One of two upright plates that carry the gearbox axle and the tiller of a tracked machine working in mud; 600 are needed a year, and all places here are mm rearward and up from the axle centre. The axle housing has a 76 neck between flanges of 140 and 144, with four M12 bolts at radius 58 (60, 120, 240, 300°) and two 8 mm pins there (150, 210°), while the tiller's flanged 70 tube turns at (210, 144) in a bush with an 84 spigot and four M10 bolts at radius 62 (60, 150, 210, 300°), loaded with up to 16 kN; both assemblies arrive complete, from behind. The plate also meets a frame rail between heights -11 and 69, two 60 × 40 cross boxes with tops at 479, centred at -285 and 110, a 52 cylinder body at (-176, 288) with M6 screws 38 before and behind, and hoses at (-176, 184), aslant, and (0, 88).

Neither neck nor tube can be threaded through a closed hole, because the neck has a flange at each end, and the tiller comes complete, with a tube that reaches inward through each plate. I therefore open two slots to the rear edge, 76.4 wide for the axle and 72 for the tube. The tube's slot ends in an 84.3 hole, which takes the bush's spigot once the tube is in place.

The plate is S235, 10 mm thick. At the pivot, 16,000 / (84 × 10) = 19 MPa of bearing pressure is low, and 10 mm gives the M10 bolts a full diameter of thread. Below the axle slot, 38 mm of plate remains, less 13.5 at each of the two bolt holes there.

Laser cutting makes the outline, slots and openings in one setting and needs no tool. The threads are tapped afterwards. I leave the pin holes to be reamed in the welded frame, since welding would move them. The slanting hose gets a 20 × 60 slot, and the cylinder body a 53 hole.

CAD program (build123d, mm):

```python
"""Cheek. Axle and tiller slide into its two slots from behind.

x runs rearward and y up from the machine's own origin on the ground; the axle centre lies at (720, 271.4).
"""

import math
from build123d import *

def toward(centre, reach, angle):
    return centre[0] + reach * math.cos(math.radians(angle)), centre[1] + reach * math.sin(math.radians(angle))


def bearing_of(a, b):
    """The angle at which b lies from a."""
    return math.degrees(math.atan2(b[1] - a[1], b[0] - a[0]))


def circle_of(reach, count, first=0, centre=(0, 0)):
    return [toward(centre, reach, first + 360 * k / count) for k in range(count)]


def plus(a, b):
    return a[0] + b[0], a[1] + b[1]


def pitch_radius(pitch, teeth):
    return pitch / 2 / math.sin(math.pi / teeth)


CLEAR = {3: 3.4, 4: 4.5, 5: 5.5, 6: 6.6, 8: 9, 10: 11, 12: 13.5, 14: 15.5, 16: 17.5, 20: 22}
FRAME_TOP = 340
RAIL = (40, 80, 4)  # wide, high, wall
FLAT_BOX = (60, 40, 3)  # the cross boxes: wide, high, wall
BRIDGE_YS, BRIDGE_TOP = (435, 830), 750
CHEEK = 10
AXLE_NECK, AXLE_BOLTS = 76, [toward((0, 0), 58, a) for a in (60, 120, 240, 300)]
AXLE_PINS = [toward((0, 0), 58, a) for a in (150, 210)]
CLUTCH_HOSE, HOSE_HOLE, HOSE_SLOT = (544, 455), 20, 60  # the clutch hose crosses the cheek aslant, in a slot
PIVOT = (930, 415)  # the tiller swings about its cross tube
TUBE_D, BUSH_SPIGOT = 70, 84
BUSH_BOLTS = [toward((0, 0), 62, a) for a in (60, 150, 210, 300)]
LINK, TRACK_TEETH = 80, 8
TOP_LINKS, RAMP_LINKS, GROUND_LINKS = 18, 4, 13
WING_FACE = 20
CLEAT = (165, 28, 12)
PIN_RADIUS = pitch_radius(LINK, TRACK_TEETH)
PIN_Z = WING_FACE + CLEAT[2]
WHEEL_Y = TOP_LINKS * LINK / 2
RAMP_TOP = toward((WHEEL_Y, 0), PIN_RADIUS, -45)
RAMP = math.degrees(math.acos((RAMP_TOP[0] - GROUND_LINKS * LINK / 2) / (RAMP_LINKS * LINK)))
AXLE_Z = PIN_Z + RAMP_LINKS * LINK * math.sin(math.radians(RAMP)) - RAMP_TOP[1]
AXLE = (WHEEL_Y, AXLE_Z)
MODULE = 3
FINAL_MODULE = 4
FIRST = (19, 41)
REDUCTION = (19, 57)
FINAL = (14, 60)
SHAFT_GAP = MODULE * sum(FIRST) / 2
STACK = 112
INPUT_WAY = 150
STEER = toward(AXLE, FINAL_MODULE * sum(FINAL) / 2, STACK)
COUNTER = toward(STEER, MODULE * sum(REDUCTION) / 2, STACK)
INPUT = toward(COUNTER, SHAFT_GAP, INPUT_WAY)
CLUTCH_EARS = 38
BRAKE_CAN = (26, 90, 88)
BRAKE_HOSE = plus(AXLE, (0, BRAKE_CAN[2]))
CLUTCH_BODY = 52


def corner_arc(a, b, c, radius):
    """Start, middle and end of the arc that rounds the corner at b."""
    half = (bearing_of(b, c) - bearing_of(b, a) + 180) % 360 / 2 - 90
    reach = radius / math.tan(math.radians(abs(half)))
    return toward(b, reach, bearing_of(b, a)), toward(b, math.hypot(reach, radius) - radius, bearing_of(b, a) + half), toward(b, reach, bearing_of(b, c))


def outline(*corners, plane=Plane.XY):
    """A polygon; a corner with a third number is rounded by it."""
    runs = [corner_arc(a, b, c, b[2]) if len(b) > 2 and b[2] else (b[:2],) for a, b, c in zip(corners[-1:] + corners, corners, corners[1:] + corners[:1])]
    with BuildSketch(plane) as shape:
        with BuildLine():
            for run, following in zip(runs, runs[1:] + runs[:1]):
                if len(run) > 1:
                    ThreePointArc(*run)
                if math.dist(run[-1], following[0]) > 1e-6:
                    Line(run[-1], following[0])
        make_face()
    return shape.sketch


def discs(diameter, centres, plane=Plane.XY):
    with BuildSketch(plane) as shape:
        with Locations(*centres):
            Circle(diameter / 2)
    return shape.sketch


def drill(diameter, centres, plane=Plane.XY, depth=None):
    """Holes along the plane's normal in the piece being built: right through, or from the plane to a depth."""
    extrude(discs(diameter, centres, plane if depth else plane.offset(-2000)), amount=depth or 4000, mode=Mode.SUBTRACT)


front, rear, floor = BRIDGE_YS[0] - FLAT_BOX[0] / 2, BRIDGE_YS[1] + FLAT_BOX[0] / 2, FRAME_TOP - RAIL[1]
with BuildPart() as cheek:
    with BuildSketch():
        add(outline((front, BRIDGE_TOP), (front, floor, 10), (590, floor, 30), (665, 195, 30), (790, 195, 30), (790, 315), (PIVOT[0] + 58, 345, 20), (PIVOT[0] + 58, 490, 20), (rear, 540, 60), (rear, BRIDGE_TOP)))
        for centre, wide in ((AXLE, AXLE_NECK + 0.4), (PIVOT, TUBE_D + 2)):
            with Locations(plus(centre, (60, 0))):
                SlotCenterToCenter(120, wide, mode=Mode.SUBTRACT)
        with Locations(CLUTCH_HOSE):
            SlotOverall(HOSE_SLOT, HOSE_HOLE, rotation=90, mode=Mode.SUBTRACT)
    extrude(amount=CHEEK)
    drill(BUSH_SPIGOT + 0.3, [PIVOT])
    drill(CLEAR[12], [plus(AXLE, p) for p in AXLE_BOLTS])
    drill(10, [plus(PIVOT, p) for p in BUSH_BOLTS])
    drill(8, [plus(AXLE, p) for p in AXLE_PINS])
    drill(HOSE_HOLE, [BRAKE_HOSE])
    drill(CLUTCH_BODY + 1, [INPUT])
    drill(6, circle_of(CLUTCH_EARS, 2, centre=INPUT))

result = cheek.part
```
